- Links the two halves of a pool robot's roller. The halves must be able to turn in opposite directions, each at up to 120 rpm.
- Datum: the middle of the roller.
- Near the middle, each half runs on the rod in a plastic plug with an 8.2 mm bore, from x = 0.2 to 14.4 mm on its side. The bore's draft widens it to 8.55 mm at the inner end.
- Further out, the drive pieces have holes of 8.3 mm. Their outer faces lie at x = ±150 mm.
- The rod must keep those drive pieces from creeping outward, without pinching them.
- A turning wheel web lies at x = ±156 mm.
- The side bearings stand about 254 mm apart. Allow 20 N across the middle for a stone or step.
- Always wet, chlorinated, no grease.
- 80,000 a year.

An 8 mm bright bar of stainless 316 fits the 8.2 mm plugs as it comes and needs no machining along its length. Under 20 N at mid-span it bends 20 x 254³ / (48 x 193,000 x 201) = 0.18 mm, which a soft brush won't notice.

The length settles the end play. At 300.6 mm, the rod stands 0.3 mm beyond the drive pieces at each end. A washer and screw then tighten against the rod itself, and the rollers stay free.

Each end is tapped M4, 10 mm deep, with the drilled hole running deeper to clear the tap. A low screw head fits within the 5.7 mm left before the wheel's web. Chamfers of 0.5 mm lead the rod through the plastic bores without shaving them.

The work is facing, chamfering, drilling and tapping at each end.

CAD program (build123d, mm):

```python
"""Brush rod. Both halves of a roller turn on it; tapped M4 at each end.
It is drawn along z, with the roller's middle at z = 0: the brief's x is z here."""

from build123d import *

SEAM = PLAY = 0.3
SIDES = (1, -1)  # left, right
WHEEL_X = 137
GEAR_W = 13
ROD_D, ROD_TAP, ROD_CHAMFER = 8, 10, 0.5
ROD_END = WHEEL_X + GEAR_W + PLAY


def cut(*tools):
    """Takes the tools away from the piece that is being built."""
    add(list(tools), mode=Mode.SUBTRACT)


def polygon(corners):
    """A face through (u, v) or (u, v, corner radius)."""
    with BuildSketch() as sketch:
        area = sum(a[0] * b[1] - a[1] * b[0] for a, b in zip(corners, [*corners[1:], corners[0]]))
        Polygon(*[c[:2] for c in (corners if area > 0 else corners[::-1])], align=None)
        for c in corners:
            if len(c) > 2:
                fillet(sketch.vertices().sort_by_distance((*c[:2], 0))[0], c[2])
    return sketch.face()


def turned(corners, at=(0, 0)):
    """A half section (r, z) turned about an upright axis."""
    return Pos(*at) * Solid.revolve(Plane.XZ * polygon(corners), 360, Axis.Z)


with BuildPart() as rod:
    Cylinder(ROD_D / 2, 2 * ROD_END)
    chamfer(rod.edges().filter_by(GeomType.CIRCLE), ROD_CHAMFER)
    for way in SIDES:
        bore = [(0, 0), (2, 0), (2, ROD_TAP), (1.65, ROD_TAP), (1.65, ROD_TAP + 4), (0, ROD_TAP + 5)]
        cut(turned([(r, way * (ROD_END - depth)) for r, depth in bore]))

result = rod.part
```
